An air-driven pump is a stack of cylinders clamped by tie rods. This plate closes the piston end, stops the piston and carries the pump's feet. Datum: centre of the face on the cylinder, z outward; mm.

1. Cylinder: 154 outside, bore 80, to be centred.
2. Piston: must stop at z −3, with up to 2.5 kN. Its 16 washer, M8 nut and rod end travel on to z 12.
3. Four M8 tie rods at x, y ±62, 2.5 kN each, with 25 caps over their nuts at z 20.
4. Two feet, 37 × 88, centred at x ±61.5 on z 20, tapped M6 at x ±73.5, y ±38. They must come off with the stack closed.
5. A vent cap with a 59 collar sits at z 10 on a 40 × 2 O-ring. The 67 square plate that holds it has M5 screws on a 51 square.
6. Acid fumes, 0 to 40 °C. 600 a year.

The plate carries 10 kN from the rods and the piston's blows, in acid fumes. It is milled from 6061 aluminium plate and coated.

It is 160 mm square, so two of its edges line up with the feet's outer sides. Two rails, 37 mm wide and 20 mm thick, run under the feet and the tie rods. The 86 mm between them is milled down to 10 mm, which gives the vent cap its flat seat.

On the cylinder side a 79.8 mm register, 3 mm high, centres the plate in the 80 mm bore, and its face is the piston's stop. A 25 mm hole lets the washer, nut and rod end through.

The foot screws enter from the cylinder side, in 11 mm counterbores 6.5 mm deep. These lie just outside the 154 mm cylinder, so a key reaches them with the stack closed. The M5 holes are blind: drilled 11.1 mm into the 13 mm of web and register.

CAD program (CadQuery, mm):

```python
"""Top plate."""

import cadquery as cq

M5_D, M5_PITCH, M5_DRILL = 5, 0.8, 4.2
PLAY = 0.1
PLATE_W = 160
PLATE_CORNER = 5
TOP_T = 20
RAIL_W = 37
RAIL_H = 10
WEB_T = TOP_T - RAIL_H
REGISTER_H = 3
NUT_WAY_D = 25
FOOT_SCREW_X, FOOT_SCREW_Y, FOOT_SCREW_HOLE, FOOT_CBORE_D, FOOT_CBORE_H = 73.5, 38, 6.6, 11, 6.5
TIE_PITCH = 124
TIE_HOLE = 9
PISTON_D = 80
CENTRE_PITCH = 51
CENTRE_TAP = 9.5


def corners(x, y):
    return [(x, y), (-x, y), (-x, -y), (x, -y)]


TIES = corners(TIE_PITCH / 2, TIE_PITCH / 2)
CENTRE_SCREWS = corners(CENTRE_PITCH / 2, CENTRE_PITCH / 2)
FOOT_SCREWS = corners(FOOT_SCREW_X, FOOT_SCREW_Y)


def drill_depth(pitch, depth):
    return depth + 2 * pitch


top = cq.Workplane("XY", origin=(0, 0, TOP_T))
web = cq.Workplane("XY", origin=(0, 0, WEB_T))
underside = cq.Workplane("XY").transformed(rotate=(180, 0, 0))

register = cq.Workplane("XY").circle((PISTON_D - 2 * PLAY) / 2).extrude(-REGISTER_H)
channel = web.box(PLATE_W - 2 * RAIL_W, PLATE_W, RAIL_H, centered=(True, True, False))

result = (
    cq.Workplane("XY")
    .box(PLATE_W, PLATE_W, TOP_T, centered=(True, True, False))
    .edges("|Z")
    .chamfer(PLATE_CORNER)
    .union(register)
    .cut(channel)
    .copyWorkplane(top)
    .pushPoints([(0, 0)])
    .hole(NUT_WAY_D)
    .pushPoints(TIES)
    .hole(TIE_HOLE)
    .copyWorkplane(web)
    .pushPoints(CENTRE_SCREWS)
    .hole(M5_D, CENTRE_TAP)
    .pushPoints(CENTRE_SCREWS)
    .hole(M5_DRILL, drill_depth(M5_PITCH, CENTRE_TAP))
    .copyWorkplane(underside)
    .pushPoints(FOOT_SCREWS)
    .cboreHole(FOOT_SCREW_HOLE, FOOT_CBORE_D, FOOT_CBORE_H)
)
```
